A small hinged flap, 152 mm wide and 255 mm high, covers a pocket in each flank of a delivery vehicle. This arm carries the flap and lets it swing out by 85° on an upright 4 mm pin, which sits in a fork 81 mm wide inside. The pin is hidden behind the fixed panel, whose edge lies about 27 mm from it. Seen from the pin, the flap starts 26 mm rearward; its back lies about 12 mm outward at 30 mm rearward, and 18 mm outward at 75 mm. These hold at mid-height; over the arm's height the back leans inward by some 1.5 mm toward the top. Only a hand's light pull loads the arm, in damp air. The left and right sides mirror each other; 600 arms a year in all.

A straight arm would hit the fixed panel as the flap opens, so this one is a swan neck. Its curve has an inner radius of 36 mm about the pin, and the panel's edge, 27 mm away, swings into the hollow some 9 mm clear of the curve. The tightest places are elsewhere: the pad's end passes the edge by little over 3 mm, and at 85° the spoke stops about 2.5 mm short of it.

The shape is the same all along the pin, which suits an extruded section sawn to length: 600 × 80 mm is only 48 m of bar a year. At 80 mm it has 0.5 mm of play at each end in the fork. Turned end for end, the same piece serves the other side.

Neck, spoke and pad are all 5 mm thick. The pad lies along 45 mm of the flap's back and gives the adhesive a broad face. It stands upright while the flap leans, so it all but touches at the top, and the adhesive must fill a gap of 1 to 2 mm at the lower end. The pin turns in a 4.3 mm hole, and 6063 needs no paint here.

The part in CadQuery (millimetres):

```python
"""Flap arm. A swan-neck section about its pin on z; the pad lies against the flap's back."""

import math
import cadquery as cq

FLAP_ARM_H = 80
FLAP_PIN = (4, 90)


def polar(radius, angle):
    return radius * math.cos(math.radians(angle)), radius * math.sin(math.radians(angle))


spoke, neck, t = 163, 41, 5
pad = [(11.114, 30), (17.445, 75)]  # the line of the flap's back, from the pin

sector = (
    cq.Workplane("XY")
    .polyline([(0, 0), *pad, polar(90, 110), polar(90, spoke)])
    .close()
    .extrude(FLAP_ARM_H)
)
arm = (
    cq.Workplane("XY")
    .circle(neck)
    .circle(neck - t)
    .extrude(FLAP_ARM_H)
    .intersect(sector)
)
arm = arm.union(
    cq.Workplane("XY")
    .box(neck - 0.1, t, FLAP_ARM_H, centered=(False, True, False))
    .rotate((0, 0, 0), (0, 0, 1), spoke)
)
arm = arm.union(
    cq.Workplane("XY")
    .polyline([*pad, *((x - t, y) for x, y in pad[::-1])])
    .close()
    .extrude(FLAP_ARM_H)
)
arm = arm.union(cq.Workplane("XY").circle(5).extrude(FLAP_ARM_H))
arm = arm.cut(cq.Workplane("XY").circle(FLAP_PIN[0] / 2 + 0.15).extrude(FLAP_ARM_H))

result = arm.mirror("YZ")
```
